Some tools hang beside a robot's last axis instead of on it, and this bracket holds them in a 40 mm bore, parallel to the axis and 80 mm above it, guided over at least 30 mm. It bolts to a flange 50 mm across with four M6 threads on a 40 mm circle at 45 degrees; a 6 mm diamond pin, relieved toward the flange's middle, stands 5 mm out of it, on that circle at twelve o'clock. Measured back from the flange's face, the wrist is 60 mm across from 18 to 29 mm and 78 mm across from there on, with screw heads reaching forward to 25 mm. A retaining ring, 92 mm across, closes the bore at a face 10 mm ahead of the flange's; it has a 56 mm spigot, 2.5 mm high, and six M5 screws on a 74 mm circle. The load is 300 N in any direction. Keep it below 1.5 kg; 300 a year.

The tool needs a long bore but the flange leaves only 10 mm in front, so the bracket reaches back round the wrist. It is an oval of 176 x 96 mm, 40 mm thick, milled from 6061-T6 plate. That guides the tool over 37 mm.

An 82 mm pocket in the back clears the wrist by 2 mm all round and leaves a 7 mm rim. Its floor lies 3 mm behind the flange's face, 15 mm clear of the wrist's front. In that floor a seat of 50.04 mm and 3 mm depth centres the bracket on the flange's outside. The pin sets the angle, so the tool comes back to the same place after removal.

Over the flange 10 mm of metal remains; the M6 heads are sunk 5 mm into it and bear on the other 5. At 80 mm, 300 N makes 24 N m, which four M6 screws hold easily. With pocket and bore cut out it weighs about 1.1 kg.

CAD program (build123d, mm):

```python
"""Tool fitting. Z points forward along the robot's last axis, with the flange's face at 105; the tool's bore lies toward +Y, which is up in the brief."""

import math
from typing import NamedTuple
from build123d import *

tool_length = 115
stock = 3  # what a Flat takes off unless told; this part has none
lead = 0.5  # lead-in of seats and spigots
slip = 0.04  # the flange seat is so much wider than the flange
flange_d = 50
flange_face = 105
flange_circle = 40
flange_pin = 6
fitting_d, fitting_from, fitting_reach, fitting_pocket, torch_d = 96, 75, 80, 82, 40
tool_ring_circle = 74
tool_ring_spigot = 56
screw_sizes = {3: (0.5, 3.4, 6, 5.5, 2.5), 4: (0.7, 4.5, 7.5, 7, 3), 5: (0.8, 5.5, 9.5, 8.5, 4), 6: (1, 6.6, 11, 10, 5),
               8: (1.25, 9, 14, 13, 6), 10: (1.5, 11, 17.5, 16, 8), 12: (1.75, 13.5, 20, 18, 10)}


def top(z, x=0, y=0):
    return Plane((x, y, z), x_dir=(1, 0, 0), z_dir=(0, 0, 1))


def under(z, x=0, y=0):
    return Plane((x, y, z), x_dir=(1, 0, 0), z_dir=(0, 0, -1))


def polar(radius, angle):
    return radius * math.cos(math.radians(angle)), radius * math.sin(math.radians(angle))


def circle(d, count, first=0):
    return [polar(d / 2, first + 360 / count * k) for k in range(count)]


middle = [(0, 0)]


class Holes(NamedTuple):
    """Drilled holes; the plane's normal points out of the metal."""
    name: str
    plane: Plane
    spots: list
    d: float
    depth: float
    through: bool = True
    thread: float = 0
    pitch: float = 0
    thread_depth: float = 0
    sink: float = 0
    sunk: float = 0
    reamed: bool = False
    flat: bool = False
    point: int = 140


class Seat(NamedTuple):
    """A round recess with a flat floor, opened from a hole of diameter cored; above: metal that stands over its plane."""
    name: str
    plane: Plane
    d: float
    depth: float
    cored: float = 0
    fit: bool = True
    above: float = 0


class Flat(NamedTuple):
    """A milled face, wide x high, or round if high is 0; hole: what is left alone in the middle."""
    name: str
    plane: Plane
    wide: float
    high: float = 0
    cutter: float = 63
    over: float = stock
    hole: float = 0


def tapped(name, plane, spots, size, depth, through=False, pitch=0):
    pitch = pitch or screw_sizes[size][0]
    return Holes(name, plane, spots, round(size - pitch + 0.01, 1), depth if through else depth + 3 * pitch, through, size, pitch, depth)


def clearance(name, plane, spots, size, depth, sunk=0):
    return Holes(name, plane, spots, screw_sizes[size][1], depth, sink=screw_sizes[size][2] * bool(sunk), sunk=sunk)


def machine(*features):
    """Cuts holes, seats and flats out of the part that is being built."""
    for f in features:
        if isinstance(f, Flat):
            with BuildSketch(f.plane) as swept:
                RectangleRounded(f.wide, f.high, f.cutter / 2 - 0.01) if f.high else Circle(f.wide / 2)
                if f.hole:
                    Circle(f.hole / 2, mode=Mode.SUBTRACT)
            extrude(swept.sketch, f.over + 0.3, dir=f.plane.z_dir, mode=Mode.SUBTRACT)
            continue
        r = f.d / 2
        if isinstance(f, Seat):
            mouth = [(r + lead, f.above + 0.3), (r + lead, 0), (r, -lead)] if f.fit else [(r, f.above + 0.3)]
            side, spots = [*mouth, (r, -f.depth), (0, -f.depth)], middle
        else:
            wide, long = (f.thread / 2, f.thread_depth) if f.thread else (f.sink / 2, f.sunk)
            point = 0 if f.through or f.flat else r / math.tan(math.radians(f.point / 2))
            if f.thread and f.through:
                side = [(wide, 0.3), (wide, -f.depth - 0.3), (0, -f.depth - 0.3)]
            else:
                end = -f.depth - 0.3 * f.through
                side = [*([(wide, 0.3), (wide, -long), (r, -long)] if wide else [(r, 0.3)]), (r, end), (0, end - point)]
            spots = f.spots
        cutter = Solid.revolve(Face(Wire.make_polygon([(a, 0, b) for a, b in [(0, side[0][1]), *side]])), 360, Axis.Z)
        add([cutter.moved(f.plane.location * Pos(x, y)) for x, y in spots], mode=Mode.SUBTRACT)


tool_spots, pin_spot = circle(flange_circle, 4, 45), [(0, flange_circle / 2)]
fitting_holes = clearance("flange screws", top(tool_length), tool_spots, 6, tool_length - flange_face, sunk=5)
tool_ring_spots = circle(tool_ring_circle, 6)
fitting_work = [
    fitting_holes,
    Seat("torch way", top(tool_length, 0, fitting_reach), torch_d, tool_length - fitting_from + 0.5, fit=False),
    Seat("ring seat", top(tool_length, 0, fitting_reach), tool_ring_spigot, 3, torch_d),
    tapped("ring screws", top(tool_length, 0, fitting_reach), tool_ring_spots, 5, 11),
    Seat("wrist room", under(fitting_from), fitting_pocket, flange_face - 3 - fitting_from, fit=False),
    Seat("flange seat", under(flange_face - 3), flange_d + slip, 3),
    Holes("flange pin", under(flange_face, *pin_spot[0]), middle, flange_pin, 6, through=False, reamed=True),
]


def fitting_outline(z):
    with BuildSketch(top(z, 0, fitting_reach / 2), mode=Mode.PRIVATE) as outline:
        SlotCenterToCenter(fitting_reach, fitting_d, rotation=90)
    return outline.sketch.face()


with BuildPart() as fitting:
    extrude(fitting_outline(fitting_from), tool_length - fitting_from)
    machine(*fitting_work)

result = fitting.part
```
